A hand-held control box of about 3 kg hangs on a console's side by two keyholes, and an operator lifts it off and hangs it back many times a day. Two of these pieces hold it. The box's back is 1.5 mm sheet, with keyholes 12.5 mm wide that narrow to 6.4 mm; screw heads stand up to 2.75 mm out of it. The keyholes sit side by side near its top, and the lowest screw heads are 192 mm below the studs. The console's wall is 2 mm sheet with 6.6 mm holes and an M6 nut, 5.2 mm high, behind. Someone may tug the cable with 100 N. The yearly need is 60.

The piece is a headed stud, turned in one go. The head is 11 mm across, so it passes the 12.5 mm hole and hooks behind the 6.4 mm slot. The 6 mm neck is 2 mm long and gives the 1.5 mm sheet half a millimetre of play.

Behind the neck a hexagonal collar, 4 mm thick, keeps the top of the box off the wall. Alone it would let the screw heads lower down scrape the paint: the box's weight lies in front of the studs and swings its foot inwards, where the play at the neck allows about 8 mm and the tallest head has only 1.25 mm free. So the box's designer is asked for two stick-on rubber feet, 4 mm high, on the box's back near its lower edge. The box's drawing still lacks them. Once they are on, as high as the collar, the box hangs upright and the tallest head keeps its 1.25 mm.

The collar also seats on the wall when the nut is tightened. If it were round like the head, no spanner could hold the stud against the nut. So it is a hexagon 14 mm across flats, left standing from hexagon bar of that size; the spanner passes over the head, and the collar is still too wide for the 12.5 mm hole.

The M6 end is 12 mm long, for wall and nut. A 4.6 mm undercut beside the collar lets the thread run out within the wall. If one stud takes everything, 130 N at 5 mm bends that undercut with 68 MPa.

303 stainless needs no coating, which the sheet would wear off. It is turned from hexagon bar, grooved and parted off.

CAD program (OpenSCAD, mm):

```openscad
// Pendant stud.

$fn = 96;

LEAD_IN = 0.5;
TRAY_T = 1.5;
PENDANT_GAP = 4;
COLLAR_FLATS = 14;  // as the hexagon bar; a spanner holds the collar against the nut

neck = PENDANT_GAP + TRAY_T + 0.5;
end_chamfer = 0.7;

// The half section (radius, z) is turned about z.
module turned_stud() {
    rotate_extrude()
        polygon([
            [0, -12],
            [3 - end_chamfer, -12], [3, -12 + end_chamfer],
            [3, -2], [2.3, -2], [2.3, 0], [3, 0],
            [3, neck], [5.5, neck],
            [5.5, neck + 2.5 - LEAD_IN], [5.5 - LEAD_IN, neck + 2.5],
            [0, neck + 2.5]
        ]);
}

module collar() {
    cylinder(r = COLLAR_FLATS / 2 / cos(30), h = PENDANT_GAP, $fn = 6);
}

union() {
    turned_stud();
    collar();
}
```
